Finger and thumb turn this nut to set a divider. It runs along an M3 x 0.5 screw and pushes on a loose washer, 5.5 mm across with a 3.1 mm bore, against a load of up to 29 N in scribing. The points move up to 4 mm for each millimetre the nut travels, and users want to hit a size to 0.1 mm. Take the washer's face as the datum: within 2 mm of it, anything over 11 mm in diameter can foul a leg. The screw's axis lies 11.4 mm above the tool's back, and the closed tool must fit a pocket 20 mm deep. Fingers will be oily. Yearly need: 20,000.

A 0.1 mm step at the points is 0.025 mm of nut travel, or 18° of turn. On a 10.6 mm rim that is 1.7 mm under the finger, which is easy to judge. An 18 mm rim would be finer still, but it would stand 20.4 mm above the tool's back and miss the pocket.

The rim starts 4.3 mm from the washer, clear of the legs, and carries 48 straight grooves 0.2 mm deep for oily fingers. A 5.6 mm hub covers the washer's face. Behind it, a 1.5 mm radius cove narrows the hub to 4.6 mm, a shape that a round-nosed tool cuts, and leaves 0.8 mm of wall outside the thread.

The nut is turned, knurled, drilled and tapped in one run from 11SMnPb30 bar, then chromed. The thread runs through all 6.4 mm, countersunk at the hub.

CAD program (CadQuery, mm):

```python
"""Thumb nut. The hub's face is on z = 0."""

import math

import cadquery as cq

KNURL_DEPTH = 0.2
NUT_TEETH = 48
THREAD_D = 3
MOUTH = 0.15
NUT_D, NUT_L, RIM_FROM, RIM_TO = 10.6, 6.4, 4.3, 5.9
HUB_D, HUB_L, HUB_WAIST_D, COVE_R = 5.6, 4, 4.6, 1.5


def knurl(d, teeth):
    """The section of a knurl's grooves, round a grip of that diameter."""
    return cq.Workplane("XY").polarArray(d / 2, 0, 360, teeth).polygon(4, 2 * KNURL_DEPTH)


cove_x = HUB_WAIST_D / 2 + COVE_R
cove_z = HUB_L - COVE_R
cove_from = cove_z - math.sqrt(COVE_R**2 - (cove_x - HUB_D / 2) ** 2)

nut = (
    cq.Workplane("XZ")
    .moveTo(0, 0)
    .lineTo(HUB_D / 2, 0)
    .lineTo(HUB_D / 2, cove_from)
    .threePointArc((HUB_WAIST_D / 2, cove_z), (cove_x, HUB_L))
    .lineTo(NUT_D / 2, RIM_FROM)
    .lineTo(NUT_D / 2, RIM_TO)
    .lineTo(HUB_D / 2, NUT_L)
    .lineTo(0, NUT_L)
    .close()
    .revolve(360, (0, 0, 0), (0, 1, 0))
    .cut(knurl(NUT_D, NUT_TEETH).extrude(NUT_L))
    .faces("<Z")
    .workplane(origin=(0, 0, 0))
    .cskHole(THREAD_D, THREAD_D + 2 * MOUTH, 90)
)

result = nut
```
